- Carries two spray nozzles under a drone's side motor.
- Datum: centre of the lower end of a vertical 20 mm tube, z up.
- The tube enters from above; an M4 bolt crosses it along y at z = 14.
- Nozzle axes at x = 195 and x = −95. Each nozzle's shoulder bears upwards at z = −43.
- Each nozzle has an M12 shank, 32 mm long, with two flats 10 mm apart, and a 6 mm nut on top. Its spray sheet runs square to the flats.
- The flats must hold both spray sheets parallel, 8° off the line between the nozzles.
- Each nozzle weighs about 40 g and pulls on a hose; expect vibration and knocks from crops.
- Wet with crop chemicals all day.
- 800 a year.

A socket, two sloping arms and two keyed eyes would be several pieces in metal. At 800 a year one moulding in PA6-GF30 replaces them, and it is light and doesn't rust.

The socket is 20.2 mm in bore and 30 mm deep, with a floor on which the tube's end stands. Bosses on both sides carry the bolt's clamping; its hole is drilled afterwards in a jig. Without draft the bore would drag on its core, so it widens by 0.25° a side, to 20.46 mm at the mouth. In a closed floor, spray that creeps in round the tube would stand almost 12 mm deep, up to the bolt's hole, so a 4 mm hole in the middle drains it.

The arms run straight down to the eyes. Each is 16 mm deep and 16 mm wide, but pocketed from both sides to a 2.6 mm web with cross ribs. That keeps it stiff against knocks without thick plastic that would sink. The sides have 2° of draft. At sharp inner corners glass-filled nylon cracks first under vibration and knocks. So the pockets are rounded, by 1 mm along their floors and 2 mm in their corners, and stop short of the socket and the eyes, where the plastic is then about 5 mm thick. The arms' undersides run straight out of the socket's floor: 2.3 mm higher, the shorter arm would leave a step of 0.5 mm there, too low for a radius. On the outside, round the bosses and where the arms meet the socket's wall and the eyes, the program leaves the corners sharp, and the mould's drawing calls for a radius of 1 mm. Inside, the foot of the socket's bore and the corners beside the eyes' flats are sharp too. There the drawing calls for 0.5 mm, and the tube's end needs a chamfer of 0.5 mm to clear it. All these are outer edges of the steel, which the toolmaker can round.

The eyes are 24 mm high, which leaves the 32 mm shank enough thread for its nut. Their flatted bores are moulded 8° askew by slides, so the sheets can't be set at another angle. Over 290 mm between nozzles, that sets the sheets 40 mm apart.

The part in CadQuery (millimetres):

```python
"""Wide fork."""

from math import radians, tan
import cadquery as cq


def tand(a): return tan(radians(a))


BOTH = (1, -1)
CLEAR = {3: 3.4, 4: 4.5, 5: 5.5, 8: 8.2}
STEM_D = 20
STEM_SCREW = 14
WIDE_SPANS = (195, 95)
FORK_SOCKET, FORK_DROP, EYE_D, EYE_H, EYE_FLATS, FORK_W, FORK_DEPTH, FORK_WEB, FORK_RIB = 30, 43, 18, 24, 10, 16, 16, 2.6, 2.4
NOZZLE_THREAD = 12
FAN_SKEW = 8  # flats in the eyes turn both fans this far off the line between the nozzles, so that a fork's two sheets miss each other
FITTING_WALL = 3
FITTING_PLAY = 0.2
BOSS_D = 10
BOSS_X = {16: 12, 20: 14.5, 22: 14.5}
SOCKET_DRAFT, DRAIN_D = 0.25, 4
CORNER_R = 1  # also called for on the mould's drawing, round the bosses and where the arms' outsides meet the socket and the eyes


def shank_sketch(play):
    """A nozzle's shank with its two flats."""
    return (
        cq.Sketch()
        .circle((NOZZLE_THREAD + play) / 2)
        .rect(EYE_FLATS + play, EYE_D, mode="i")
    )


def pocket(outline):
    """A hollow in an arm's side, rounded in its corners and along its floor."""
    mouth = cq.Sketch().polygon(outline + outline[:1]).vertices().fillet(2 * CORNER_R)
    return (
        cq.Workplane("XZ", origin=(0, FORK_W / 2, 0))
        .placeSketch(mouth)
        .extrude((FORK_W - FORK_WEB) / 2, taper=2)
        .faces("<Y").edges().fillet(CORNER_R)
    )


spans = WIDE_SPANS
drilled = True

socket, eyes = (STEM_D + FITTING_PLAY) / 2, [(s * span, 0, -FORK_DROP) for s, span in zip(BOTH, spans)]


def strip(s, span, start, end, half):
    """A length of an arm's sloping outline, from start to end."""
    high = FORK_DEPTH / 2 - FITTING_WALL - 0.3  # the underside leaves the socket's floor without a step
    low = EYE_H / 2 - FORK_DROP - 1
    slope = (low - high) / (span - EYE_FLATS / 2 - socket)
    a, b = (high + slope * (x - socket) for x in (start, end))
    return [(s * start, a - half), (s * end, b - half), (s * end, b + half), (s * start, a + half)]


fork = (
    cq.Workplane("XZ")
    .polyline([
        (0, -FITTING_WALL - 0.6),
        (socket + FITTING_WALL, -FITTING_WALL),
        (socket + FITTING_WALL, FORK_SOCKET),
        (0, FORK_SOCKET),
    ])
    .close()
    .revolve(360, (0, 0, 0), (0, 1, 0))
)

for s, span in zip(BOTH, spans):
    first, last, cells = socket - 1, span - EYE_FLATS / 2 + 1, round(span / 28)
    arm = (
        cq.Workplane("XZ")
        .polyline(strip(s, span, first, last, FORK_DEPTH / 2))
        .close()
        .extrude(FORK_W / 2, both=True, taper=2)
    )
    near, far = socket + FITTING_WALL, span - EYE_D / 2  # the pockets stop short of the socket and the eye
    cell = (far - near + FORK_RIB) / cells
    for k in range(cells):
        hollow = pocket(strip(s, span, near + k * cell, near + (k + 1) * cell - FORK_RIB, FORK_DEPTH / 2 - 2.8))
        arm = arm.cut(hollow).cut(hollow.mirror("XZ"))
    fork = fork.union(arm)

for eye in eyes:
    fork = fork.union(cq.Workplane("XY", origin=eye).circle(EYE_D / 2).extrude(EYE_H))

boss = (
    cq.Workplane("XZ", origin=(0, 0, STEM_SCREW))
    .circle(BOSS_D / 2 + 0.5)
    .extrude(BOSS_X[STEM_D], both=True, taper=2)
)
fork = fork.union(boss)

fork = fork.cut(cq.Workplane(obj=cq.Solid.makeCone(socket, socket + FORK_SOCKET * tand(SOCKET_DRAFT), FORK_SOCKET)))
fork = fork.cut(cq.Workplane("XY").circle(DRAIN_D / 2).extrude(2 * FITTING_WALL, both=True))

shank = (
    cq.Workplane("XY")
    .placeSketch(shank_sketch(FITTING_PLAY + 2 * EYE_H * tand(0.5)))
    .extrude(EYE_H, taper=0.5)
    .rotate((0, 0, 0), (0, 0, 1), FAN_SKEW)
)
for eye in eyes:
    fork = fork.cut(shank.translate(eye))

if drilled:
    fork = fork.cut(
        cq.Workplane("XZ", origin=(0, 0, STEM_SCREW))
        .circle(CLEAR[4] / 2)
        .extrude(2 * STEM_D, both=True)
    )

result = fork
```
